Inside a robot's column a 150 kg counterweight travels at up to 0.95 m/s. One guide at each end, 520 mm apart, keeps it off the walls. Positions are from the tube's axis, x to the rear and y to the side.

- Tube: 230 mm (x) by 280 mm (y) inside. Each wall may stand up to 1.4 mm further in, and the walls may be hollow in the middle.
- Front wall: service windows over y ±60, and rail screws at y ±90.
- Cables behind a shield: x from 51 to 100, y from -140 to -45.
- Weight: x from -108 to 32, y ±130, held by four M12 rods at x -80 and 4, y ±98.
- Two chains pass at x -54, y ±30. Each is 19.3 x 16.1 mm.
- The weight hangs 16 mm off its centre, which presses about 45 N on each guide.
- No lubrication. 240 a year.

A guide that rubs dry on a steel tube at 0.95 m/s under 45 N suits acetal. It is cut by water jet from 20 mm plate and drilled, and the weight's own tie rods clamp it, so it needs no other fixing.

The outline stands 4 mm off the nominal front and rear walls, and 3.5 mm off the side walls. With the smallest tube 2.6 and 2.1 mm of that are left, which the hollow of the walls may take up.

It keeps off the middle of the front and side walls, where the tube may be most hollow. On the front wall the lobes cover y 64 to 84 and 96 to 126 on each side. They miss the windows even when the weight sways by its 3.5 mm, and they straddle the rail screws. At the rear a notch clears the very middle, but the cables take one corner, so one lobe bears at y -40 to -15, right beside it. EN 10219 lets a wall be hollow by 0.8% of its width, which is 2.4 mm on this 300 mm side. With 3 mm of play the lobe would lack 0.8 mm in the worst tube, and the weight might jam. So the front and rear edges are at x -111 and 111, and 4 - 1.4 - 2.4 = 0.2 mm is left even there. The side lobes reach x -40, near the middle of a 250 mm wall that may be hollow by 2 mm, so with 3 mm they could lack up to 0.4 mm. The side edges are at y ±136.5, and 3.5 - 1.4 - 2 = 0.1 mm is left. The weight can sway 3.5 mm to the side, and the front lobes still miss the windows by 0.5 mm. The edge at y -40 is 5 mm from the cable shield, and 1.5 mm when the weight sways.

The chain holes are 28 mm, because a 19.3 x 16.1 mm chain measures 25 mm across its corners. The rod holes are 13.5 mm.

The model, in build123d:

```python
"""Weight shoe."""

import math
from functools import cache
from build123d import *

CENTRE = [(0, 0)]


def both(size):
    return (-size, size)


def grid(xs, ys):
    return [(x, y) for x in xs for y in ys]


CLEAR = {4: 4.5, 5: 5.5, 6: 6.6, 8: 9, 10: 11, 12: 13.5, 14: 15.5, 16: 17.5}  # ISO 273, medium
COLUMN_X = 125
COLUMN_Y = 150
COLUMN_WALL = 10
LIFT_RAIL_Y = 90
SHAFT_X = -100
LIFT_CHAIN = dict(pitch=19.05, roller=12.07, pin=5.72, inner=11.68, link=15.75, outer=19.3, plate=16.1, tooth=11.1, teeth=15, links=270)  # ISO 606 12B-1
CHAIN_Y = 30
SLAB_X = (-108, 32)
SLAB_Y = 130
SHOE_T = 20
SHOE_PLAY = (4, 3.5)  # to the front and rear walls, and to the side walls; the smallest and most hollow EN 10219 tube leaves 0.2 and 0.1
TIE_RODS = grid((-80, 4), both(98))
CHAIN_WAY_D = 28
LIFT_R = LIFT_CHAIN["pitch"] / 2 / math.sin(math.pi / LIFT_CHAIN["teeth"])
CUT = Mode.SUBTRACT


def rect(x0, x1, y0, y1, radius=0, mode=Mode.ADD):
    with Locations(((x0 + x1) / 2, (y0 + y1) / 2)):
        if radius:
            RectangleRounded(abs(x1 - x0), abs(y1 - y0), radius, mode=mode)
        else:
            Rectangle(abs(x1 - x0), abs(y1 - y0), mode=mode)


def holes(diameter, points=CENTRE, mode=CUT):
    with Locations(*points):
        Circle(diameter / 2, mode=mode)


CHAIN_WAYS = grid((SHAFT_X + LIFT_R,), both(CHAIN_Y))


@cache
def make_weight_shoe():
    """Its lobes bear clear of the windows, the rail screws, the cables and a weld seam in the middle of a wall. One rear lobe lies close to that wall's middle, as the cables take the corner."""
    x, y = COLUMN_X - COLUMN_WALL - SHOE_PLAY[0], COLUMN_Y - COLUMN_WALL - SHOE_PLAY[1]
    with BuildPart() as shoe:
        with BuildSketch():
            rect(*SLAB_X, *both(SLAB_Y), 4)
            rect(-100, -40, -y, y, 4)
            for side in (-1, 1):
                for inner, outer in ((64, LIFT_RAIL_Y - 6), (LIFT_RAIL_Y + 6, 126)):
                    rect(-x, 0, side * inner, side * outer, 2)
            rect(0, x, -40, 126, 4)
            rect(SLAB_X[1] + 10, x + 20, -15, 64, 12, CUT)
            holes(CLEAR[12], TIE_RODS)
            holes(CHAIN_WAY_D, CHAIN_WAYS)
        extrude(amount=SHOE_T)
    return shoe.part


result = make_weight_shoe()
```
